The shaft of a 5000 rpm servo motor, 10,000 a year. Positions are from the mounting face: plus toward the output tip, minus toward the rear.

- Output: plain 19 h6, tip at +55.
- Lip seal for a 20 mm shaft, from +2.7 to −4.3.
- Front bearing: 20 mm bore, −7 to −21; it must hold the shaft both ways.
- Rear bearing: 17 mm bore, −126 to −138.
- Rotor cores: 29 mm bore, −32 to −107, glued, and clocked by one 4 × 4 × 45 key. Each of the three cores has three keyways, 132° apart, and takes the key in a different one, so the keyways nearly balance each other.
- Balance rings: 26 mm bore, 4 mm wide, pressed on at each end of the cores.
- Encoder hub: 12 mm bore, front face at −144, with a 3 mm cross pin at −148.5. Its angle to the key must repeat.
- At +27.5: 490 N radial in running, 980 N in fitting. Inward push 590 N; peak torque 14.3 N m.

Everything slides on from one end or the other, so the diameters rise from both ends to the 28.96 mm core seat. I turn the shaft from C45, harden it under the seal lip and grind the journals.

The front bearing sits between a 25.6 mm shoulder and a circlip groove at −7, which takes the inward push. Journals end in 0.3 mm undercuts so that the grinding wheel can reach the shoulders. The undercut at the front bearing's shoulder has the highest nominal stress: 980 N gives 38.6 N m there, and 38,600 / 718 = 54 MPa on 19.4 mm. That is low for C45.

The keyseat and the 3 mm cross hole lie on one line and are cut in one clamping, which fixes the encoder's angle. The key stands proud on one side, so two 6 mm holes, 6 mm deep, in line with it restore the balance. Centre holes at both ends carry the shaft in grinding.

The part in build123d (millimetres):

```python
"""Shaft."""

import math
from build123d import *

LEAD_IN = 0.5  # chamfer on the shaft's steps, and radius in the corners that have no undercut
FRONT_BEARING = (20, 47, 14, 28.6)  # 6204
REAR_BEARING = (17, 40, 12, 24.4)  # 6203
FRONT_BEARING_AT = -21  # its rear face
REAR_BEARING_AT = -138
JOURNAL_FIT = 0.01  # k5
CIRCLIP_GROOVE_D = 19
CIRCLIP_GROOVE_W = 1.3
CIRCLIP_B = 2.6
SHEET_T = 0.5
SHEETS = 150
STACK_L = SHEETS * SHEET_T
STACK_AT = -32  # its front face
SHAFT_D = 19  # h6, no key
SHAFT_TIP = 55
TIP_CHAMFER = 1
SEAL_TRACK_TO = 4.5
FRONT_SHOULDER_D = 25.6
REAR_SHOULDER_D = 22
RING_SEAT_D = 26
RING_T = 4
PRESS_FIT = 0.07
UNDERCUT_W, UNDERCUT_DEPTH = 2, 0.3
CENTRE_D = 4  # centre holes
GLUE_LINE = 0.02
CORE_BORE = 29
CORE_SEAT_D = CORE_BORE - 2 * GLUE_LINE
ROTOR_KEY = (4, 45)  # DIN 6885 A, under a north pole, in line with the encoder hub's pin
KEYSEAT_DEPTH = 2.5
POISE_D, POISE_DEPTH, POISE_FROM = 6, 6, 29  # two holes in line with the key make up for its mass
STUB_D = 12
STUB_NECK_D = 16
STUB_L = 8.5
HUB_AT = -144  # its front face
PIN_D = 3
PIN_FROM = 4.5
STACK_END = STACK_AT - STACK_L
STACK_MIDDLE = STACK_AT - STACK_L / 2


def slope(angle):
    return math.tan(math.radians(angle))


def outline(corners, plane=Plane.XY):
    """A face through corners (x, y) or (x, y, radius)."""
    with BuildSketch(plane) as sketch:
        with BuildLine():
            Polyline(*[corner[:2] for corner in corners], close=True)
        make_face()
        for radius in {corner[2] for corner in corners if len(corner) == 3}:
            places = [corner[:2] for corner in corners if corner[2:] == (radius,)]
            fillet([v for v in sketch.vertices() if any(math.dist((v.X, v.Y), place) < 1e-4 for place in places)], radius)
    return sketch.sketch


def section(corners):
    """Half the section of a round piece, through corners (r, z) or (r, z, radius)."""
    return outline(corners, Plane.XZ)


STUB_END = HUB_AT - STUB_L
CIRCLIP_AT = FRONT_BEARING_AT + FRONT_BEARING[2]  # it keeps a push on the shaft's tip off the encoder
FRONT_STEPS = [
    (SHAFT_D, SEAL_TRACK_TO),
    (FRONT_BEARING[0] + JOURNAL_FIT, FRONT_BEARING_AT),
    (FRONT_SHOULDER_D, STACK_AT + RING_T + 2),
    (RING_SEAT_D + PRESS_FIT, STACK_AT),
]
REAR_STEPS = [
    (STUB_D + JOURNAL_FIT, HUB_AT),
    (STUB_NECK_D, REAR_BEARING_AT - LEAD_IN),
    (REAR_BEARING[0] + JOURNAL_FIT, REAR_BEARING_AT + REAR_BEARING[2]),
    (REAR_SHOULDER_D, STACK_END - RING_T - LEAD_IN),
    (RING_SEAT_D + PRESS_FIT, STACK_END),
]
UNDERCUTS = [(*FRONT_STEPS[1], 1), (*REAR_STEPS[0], -1), (*REAR_STEPS[2], -1)]


def shaft_profile(steps, end, way, chamfer_size):
    """One end of the shaft up to the core; way points from that end inward. A small step is a cone, a lead-in for seal or bearing."""
    corners = [(steps[0][0] / 2 - chamfer_size, end), (steps[0][0] / 2, end + way * chamfer_size)]
    for (d, shoulder), (rise, _) in zip(steps, [*steps[1:], (CORE_SEAT_D, 0)]):
        if rise - d < 2:
            corners += [(d / 2, shoulder), (rise / 2, shoulder + way * 1.5)]
        else:
            root = () if any(cut[1] == shoulder for cut in UNDERCUTS) else (LEAD_IN,)
            corners += [(d / 2, shoulder, *root), (rise / 2 - LEAD_IN, shoulder), (rise / 2, shoulder + way * LEAD_IN)]
    return corners


centre_depth = CENTRE_D / 2 / slope(30)
front = shaft_profile(FRONT_STEPS, SHAFT_TIP, -1, TIP_CHAMFER)
rear = shaft_profile(REAR_STEPS, STUB_END, 1, LEAD_IN)
core_top = Plane((0, CORE_SEAT_D / 2, STACK_MIDDLE), x_dir=(0, 0, 1), z_dir=(0, 1, 0))
with BuildPart() as shaft:
    revolve(section([(0, SHAFT_TIP - centre_depth), (CENTRE_D / 2, SHAFT_TIP), *front, *rear[::-1], (CENTRE_D / 2, STUB_END), (0, STUB_END + centre_depth)]), Axis.Z)
    for d, shoulder, way in UNDERCUTS:
        floor, far = d / 2 - UNDERCUT_DEPTH, shoulder + way * UNDERCUT_W
        revolve(section([(floor, shoulder), (d / 2 + 1, shoulder), (d / 2 + 1, far), (floor, far)]), Axis.Z, mode=Mode.SUBTRACT)
    with BuildSketch(Plane.XZ), Locations((CIRCLIP_GROOVE_D / 2, CIRCLIP_AT)):
        Rectangle(CIRCLIP_B, CIRCLIP_GROOVE_W, align=Align.MIN)
    revolve(axis=Axis.Z, mode=Mode.SUBTRACT)
    with BuildSketch(core_top.offset(-KEYSEAT_DEPTH)):
        SlotOverall(ROTOR_KEY[1], ROTOR_KEY[0])
    extrude(amount=ROTOR_KEY[0], mode=Mode.SUBTRACT)
    with Locations(core_top), GridLocations(2 * POISE_FROM, 0, 2, 1):
        Hole(POISE_D / 2, POISE_DEPTH)
    with Locations(Plane.XZ.shift_origin((0, 0, HUB_AT - PIN_FROM))):
        Hole(PIN_D / 2)

result = shaft.part
```
